Two lengths of a 76 mm wide ceiling track butt together, and this part joins them from below. Each length offers two M5 threads through its 6 mm lower flange, 20 mm from the joint and 20 mm either side of the middle. The robot's wheels run on top of this flange, from 21.5 mm off the middle outward, so no screw may stand above it. Guide rollers run along the flange edges, 38.3 mm from the middle, and reach 1.5 mm below the underside. A robot's pivot pins pass 8 mm under the track. A second tie across the top takes the pull when the robot stands beyond the joint. When someone pushes the robot's lowered head, this part carries up to 3.4 kN sideways across the joint. One is needed per track, 100 a year, indoors.

What limits this part is the 8 mm beneath the track. I use a flat 6 mm plate of 6061, which leaves 2 mm under it, and sink the four M5 heads flush. M5 × 12 screws then fill the full 6 mm of thread in the flange. Such a screw may be 0.35 mm over length, and the wheels' inner edges pass over the threads, so any end that would stand above the flange is ground back.

The plate is 74 mm wide, which keeps it 1 mm inside the track's edge on each side, because the rollers' lower edges run past it. At 76 mm, flush with the track, it would leave nothing for tolerances: a plate that sits 0.2 mm to one side would stand out by as much, just where the rollers bear when the head is pushed. It is 60 mm long, which leaves 10 mm beyond each pair of screws.

With 3.4 kN across the joint, each pair of screws takes that force and its moment over 20 mm. That is about 2.4 kN a screw, or 170 MPa in an M5. The plate is laser-cut, with 2 mm corners, then drilled and countersunk; tumbling takes off the burrs.

The part in OpenSCAD (millimetres):

```openscad
// Splice plate, drawn upside down: z = 0 lies against the track's underside, and the screw heads sink into the top face.

$fn = 96;

SCREW = 5;
CLEAR = 5.5;  // ISO 273 medium
SPLICE_W = 74;  // 1 mm a side inside the track's edges, where the guide rollers run
SPLICE_L = 60;
SPLICE_T = 6;
SPLICE_HOLES = 40;
CORNER_R = 2;
eps = 0.01;

module grid(w, h) {
    for (x = [-w / 2, w / 2], y = [-h / 2, h / 2])
        translate([x, y, 0]) children();
}

module drill(d, depth) {
    translate([0, 0, -depth - eps]) cylinder(d = d, h = depth + 2 * eps);
}

module cone(mouth, d) {
    depth = (mouth - d) / 2;
    translate([0, 0, -depth])
        cylinder(r1 = d / 2, r2 = mouth / 2 + eps, h = depth + eps);
}

// For an ISO 10642 screw.
module countersink(d, clear, depth) {
    drill(clear, depth);
    cone(2.24 * d, clear);
}

difference() {
    linear_extrude(SPLICE_T)
        offset(r = CORNER_R)
            square([SPLICE_L - 2 * CORNER_R, SPLICE_W - 2 * CORNER_R], center = true);
    translate([0, 0, SPLICE_T])
        grid(SPLICE_HOLES, SPLICE_HOLES)
            countersink(SCREW, CLEAR, SPLICE_T);
}
```
